On the back of a heated lid plate, 129 x 88 mm, lies a 60 W heating foil that reaches 110 °C, and this part keeps its heat from going up into the lid. Five round bosses, 12 mm in diameter, rise 4.9 mm above the foil: four at 48 and 28 mm from the centre lines, and one on the long side's middle, 28 from the centre. In the centre the foil carries a sensor block, 20 x 10 and 4.2 high. A fixed bridge lies 16 mm above the foil, and the plate moves up to 2 mm towards it with every press. 200 instruments a year take one each.

At 110 °C most soft foams are out, so this is aramid felt, cut from 5 mm sheet and bonded to the foil. Felt of about 0.04 W/m K, 95 cm² in area and with 60 K across it, lets through 0.04 x 0.0095 x 60 / 0.005 = 4.6 W, a small share of the 60.

Five millimetres end level with the bosses, within 0.1, and leave 11 mm to the bridge, so the plate's 2 mm of travel never squeezes the felt. They also surround the sensor block to its full height.

The sheet is 125 x 84, 2 mm inside the plate's edge all round, so no fibres hang over the side that faces the samples. Holes of 14 mm clear each boss by 1 mm, which keeps felt out from under the springs that stand there. The window in the centre is 22 x 12.

CAD program (build123d, mm):

```python
"""Insulation."""

from build123d import *

LOW = (Align.CENTER, Align.CENTER, Align.MIN)


def four(x, y, y0=0):
    return [(i * x, y0 + j * y) for j in (-1, 1) for i in (-1, 1)]


PLATEN_W = 129
PLATEN_L = 88
BOSSES = four(48, 28)
BOSS_D = 12
CONTACT_AT = (0, BOSSES[-1][1])
FELT_T = 5
FOIL_MARGIN = 2


def platen_layer():
    with BuildSketch() as layer:
        RectangleRounded(PLATEN_W - 2 * FOIL_MARGIN, PLATEN_L - 2 * FOIL_MARGIN, 4)
        with Locations(*BOSSES, CONTACT_AT):
            Circle(BOSS_D / 2 + 1, mode=Mode.SUBTRACT)
    return layer.sketch


with BuildPart() as pad:
    extrude(platen_layer(), FELT_T, dir=(0, 0, 1))
    Box(22, 12, FELT_T, align=LOW, mode=Mode.SUBTRACT)

result = pad.part
```
